A 40 A circuit breaker needs an element that senses overload from the current itself and pulls the latch through a wire link.

- Datum: the element's foot end, on the centre line of its 6 mm wide steel support. The support carries it from 0 to 6 mm along its length, on the inner face.
- Current enters through a 4 × 4 pad on the outer face, from 0 to 4 along and from 3.5 below to 0.5 above the centre line.
- It leaves through a 4 × 4 pad on the inner face, from 18.5 to 22.5 along and from 0.5 below to 3.5 above.
- The link is a 1 mm wire standing across the outer face at 30, with 0.2 clearance when cold. The element must push it outwards.
- From 27.5 onwards, a guide in the case stands beneath, its top 2.5 below the centre line.
- The latch will be set to free at 1.3 to 1.5 mm of bow: not reached at 45 A, passed at 58 A.
- Loss at 40 A: 2.5 W at most.
- 2,000,000 pieces a year.

Heating the strip with its own current saves a separate heater, so its resistance has to suit both the bow and the loss. I use bimetal of 0.35 Ω mm²/m, 0.7 thick, blanked flat.

- **Loss.** Between the pads lie 14.5 mm of about 4.4 mm² section: 0.35 × 0.0145 / 4.4 ≈ 1.15 mΩ, or about 1.2 with the current's spread under the pads. At 40 A that is 40² × 0.0012 ≈ 2 W.
- **Bow.** I estimate 1.06 mm at 45 A and 1.75 at 58 A, either side of the latch's setting; both are to be tested. The layer that expands more faces the support, so the strip bows outwards against the link.
- **Length.** At 32 it reaches 2 past the middle of the link's wire, so the wire cannot slip off the end.
- **Taper.** The foot is 7 wide, to take the support and the first pad. The lower edge rises to leave 5 at the tip: a parallel strip would reach 3.5 below centre and strike the guide, while this one clears it by 0.7. The upper edge stays straight.

The model, in build123d:

```python
"""Bimetal."""

from build123d import *

BIMETAL_T = 0.7
BIMETAL_L = 32
BIMETAL_W = 7


def outline(*points):
    """A face through these corners; a third number is the corner's radius."""
    with BuildSketch() as sketch:
        with BuildLine():
            FilletPolyline([p[:2] for p in points], radius=[sum(p[2:]) for p in points], close=True)
        make_face()
    return sketch.sketch


with BuildPart() as part:
    with BuildSketch():
        add(outline((0, -BIMETAL_W / 2, 0.5), (BIMETAL_L, -1.5, 0.5), (BIMETAL_L, BIMETAL_W / 2, 0.5), (0, BIMETAL_W / 2, 0.5)))
    extrude(amount=BIMETAL_T)

result = part.part
```
